Each bumper panel of a robot has a microswitch that must be held pressed at rest and let go when the panel is pushed in. This piece rides with the panel and works the switch. 24 a year.

Depths run inward from the panel's outer face, along the axis of an M3 stud that moves with the panel.
- The panel's carrier ends at 12 mm, the stud at 24 mm. A thin locknut goes between carrier and piece.
- The fixed switch has a 2 mm plunger that points inward, 13.1 mm off the stud's axis. It clicks with its tip at 27.9 mm, and should rest pressed 0.25 mm past that, at 27.65 mm.
- The switch's case ends at 26.8 mm and comes within 5.6 mm of the stud's axis.
- The fixed plate that carries the switch lies 17 to 22 mm deep, and its edge comes within 5 mm of the stud's axis.
- Panel stroke: 5 mm inward. A blow must never load the switch.
- Room at rest: to 33 mm deep.
- Switches vary, so the setting must be adjustable.

To release the plunger on a push, the piece has to reach past the switch and hold it from behind. I turn a mushroom from 6061 bar: a 7 mm stem that passes the case with 2 mm to spare and the switch's plate with 1.5 mm, and a disc whose near face presses the plunger. A blow carries the disc away from the switch.

The disc is 30 mm across, because the plunger's far edge lies 14.1 mm from the axis. Being round, it covers the plunger at any angle, so the piece can simply be screwed along the stud. Half a turn past the click is 0.25 mm on an M3 thread, and the locknut holds it.

The stem is 12.65 mm long, from 15 mm to the plunger at 27.65. The thread is 11 mm deep for 9 mm of stud. The 2 mm left over is more than the adjustment can use: screwed 0.85 mm further on, the disc meets the switch's case. With a 2.5 mm disc it ends at 30.15 mm.

CAD program (build123d, mm):

```python
"""Striker. z runs inward from the stem's open end, which lies 15 mm deep."""

from build123d import *

def at(point, way):
    """A place whose z axis points that way: for a screw, from the work to its head."""
    return Plane(point, z_dir=way).location


def beneath(points, z):
    return [at((x, y, z), DOWN) for x, y in points]


DOWN = (0, 0, -1)
HANGING = (Align.CENTER, Align.CENTER, Align.MAX)
PITCH = {2: 0.4, 3: 0.5, 4: 0.7, 5: 0.8, 6: 1, 8: 1.25, 10: 1.5}
PANEL_T = 4
STROKE, CARRIER_T, GUIDE_T = 5, 8, 5
CARRIER_BACK = PANEL_T + CARRIER_T
GUIDE_Y = CARRIER_BACK + STROKE
PLUNGER_CLICK = 8.4
PLUNGER_HELD = PLUNGER_CLICK - PITCH[3] / 2
STRIKER_Y = 15
STRIKER_D = 7
STRIKER_HEAD = 30
STRIKER_HEAD_T = 2.5
STRIKER_THREAD = 11
STRIKER_L = GUIDE_Y + GUIDE_T / 2 + PLUNGER_HELD - STRIKER_Y


def drilled(places, d, depth):
    with Locations(*places):
        Cylinder(d / 2, depth, align=HANGING, mode=Mode.SUBTRACT)


def tapped(places, d, depth):
    """Blind threads, drilled three pitches deeper."""
    drilled(places, d, depth)
    drilled(places, round(d - PITCH[d], 1), depth + 3 * PITCH[d])


def turned(profile):
    """A turned body about z, from its half section as (radius, z)."""
    with BuildPart() as body:
        with BuildSketch(Plane.XZ):
            Polygon(*profile, align=None)
        revolve(axis=Axis.Z)
    return body.part


STRIKER = [(STRIKER_D / 2 - 0.3, 0), (STRIKER_D / 2, 0.3), (STRIKER_D / 2, STRIKER_L), (STRIKER_HEAD / 2, STRIKER_L), (STRIKER_HEAD / 2, STRIKER_L + STRIKER_HEAD_T)]

with BuildPart() as striker:
    add(turned([(0, 0), *STRIKER, (0, STRIKER[-1][1])]))
    tapped(beneath([(0, 0)], 0), 3, STRIKER_THREAD)

result = striker.part
```
